Each of the two battery plugs at the stern of an underwater drone needs something that holds it in its socket, is done up by hand, and can be seen from the quay to be in place. The socket's barrel ends in an M28 x 1.5 male thread, 18 mm long. The plug's flange, 26 mm across and 4 mm thick, rests on the barrel's end; behind it the plug's body is 23.6 mm across for the next 10 mm, then tapers to a 10 mm cable. Someone may lift the 20 kg vehicle by that cable, a pull of 200 N. The two sockets stand 86 mm apart, in salt water. With two to a vehicle, 600 are needed a year.

A threaded sleeve with an inward lip does this in one piece. Red acetal rod is turned and threaded: the colour goes right through, and the plastic does not gall on the aluminium barrel.

The thread is 14 mm long, over nine turns. Past it, a 28.6 mm relief clears the barrel's end and the plug's flange. Then comes the lip, 6 mm thick and 24 mm in bore, which passes the plug's body by 0.2 mm all round and catches the flange. The bearing ring is π × (13² − 12²) = 79 mm², so a 200 N pull presses on it with 2.5 MPa.

Outside it is 37 mm across and 26 mm long, which leaves 49 mm between the two sleeves for fingers. Eight flutes, 1.2 mm deep, are milled for grip, and the cable end is tapered.

CAD program (FreeCAD, mm):

```python
"""Locking sleeve."""

import FreeCAD as App
import Part
from FreeCAD import Vector

SLEEVE_LENGTH = 26
SLEEVE_R = 18.5
FLUTES = 8
FLUTE_R = 6
FLUTE_DEPTH = 1.2


def turn(profile):
    """Revolves a profile of (radius, z) about z."""
    points = [Vector(r, 0, z) for r, z in profile]
    face = Part.Face(Part.makePolygon(points + points[:1]))
    return face.revolve(Vector(0, 0, 0), Vector(0, 0, 1), 360)


SLEEVE_OUTSIDE = [(SLEEVE_R - 1.5, 0), (SLEEVE_R, 1.5), (SLEEVE_R, SLEEVE_LENGTH - 6), (SLEEVE_R - 3, SLEEVE_LENGTH)]
SLEEVE_THREAD_R, SLEEVE_THREAD, SLEEVE_LIP, SLEEVE_LIP_R = 14, 14, 20, 12  # M28 x 1.5

piece = turn([*SLEEVE_OUTSIDE, (SLEEVE_LIP_R, SLEEVE_LENGTH), (SLEEVE_LIP_R, SLEEVE_LIP), (SLEEVE_THREAD_R + 0.3, SLEEVE_LIP),
              (SLEEVE_THREAD_R + 0.3, SLEEVE_THREAD), (SLEEVE_THREAD_R, SLEEVE_THREAD), (SLEEVE_THREAD_R, 0)])
flute = Part.makeCylinder(FLUTE_R, SLEEVE_LENGTH, Vector(SLEEVE_R + FLUTE_R - FLUTE_DEPTH, 0, 0))
piece = piece.cut([flute.rotated(Vector(0, 0, 0), Vector(0, 0, 1), i * 360 / FLUTES) for i in range(FLUTES)])

result = piece.removeSplitter()
Part.show(result)
```
